- Keeps a cage of brake balls pushed into a cone, so they don't fall away from it when the machine points the cone's wide end down.
- The ball set weighs about 52 g (0.5 N).
- Fixed end: a circlip with a 40.6 mm opening, inside a 44 mm bore.
- Moving end: the cage's flat front, a ring from 33.4 to 42.8 mm across.
- Through the middle: the release piston's tail, 31 mm across. It moves with the circlip and reaches 2.3 mm past it toward the cage.
- The gap between them is 4.5 mm as the balls just touch, and 3.0 mm with the brake released. It opens to about 7 mm with the brake applied, when the balls are held anyway.
- The force must stay light: a few newtons. 3,000 a year, one per brake.

Three millimetres is very little room. Two turns of 2 mm wire in a plain coil are already 4 mm high when solid, so they would block the release. I wind a cone instead: each half turn is 1 mm smaller in radius, so after a full turn the wire lies inside the turn before it, and the spring can close almost to one wire's thickness.

The largest half turn has a 20.8 mm radius, rests on the circlip and clears the 44 mm bore. The smallest, 17.8 mm, rests on the cage. Its end comes to 15.8 mm from the axis, 0.3 mm clear of the piston's tail, or 0.1 mm if the spring lies against the bore. So it must not be bent any tighter: with the brake released, tail and cage are only 0.7 mm apart, and wire caught between them would block the release. The half turn at each end is flat, and the two between them rise.

Free length is 6 mm, so it is pressed 1.5 mm as the balls touch. With one to two turns working, that gives roughly 2 to 4 N, several times the set's weight. It is bent from spring steel wire, zinc plated and baked. With the brake fully on it may go slack, which does no harm.

CAD program (FreeCAD, mm):

```python
"""Preload spring. A conical spring whose coils nest; free, it is 1.5 longer than its room, and keeps the balls on the cone with the cone's wide end down."""

import FreeCAD as App
import Part
from FreeCAD import Vector
from math import cos, radians, sin

PRELOAD_WIRE = 2
PRELOAD_PITCH = 4
PRELOAD_TURNS = [(20.8, 0), (19.8, PRELOAD_PITCH), (18.8, PRELOAD_PITCH), (17.8, 0)]  # radius and pitch of each half turn

tip, way, halves = Vector(PRELOAD_TURNS[0][0], 0, PRELOAD_WIRE / 2), 1, []
for radius, pitch in PRELOAD_TURNS:
    halves += [tip + Vector(way * radius * (cos(radians(a)) - 1), way * radius * sin(radians(a)), pitch * a / 360) for a in range(0, 180, 10)]
    tip, way = tip + Vector(-2 * way * radius, 0, pitch / 2), -way

curve = Part.BSplineCurve()
curve.interpolate(halves + [tip])
wire = curve.toShape()
profile = Part.Wire(Part.Circle(halves[0], wire.tangentAt(wire.FirstParameter), PRELOAD_WIRE / 2).toShape())
spring = Part.Wire(wire).makePipeShell([profile], True, True)

result = spring
Part.show(result)
```
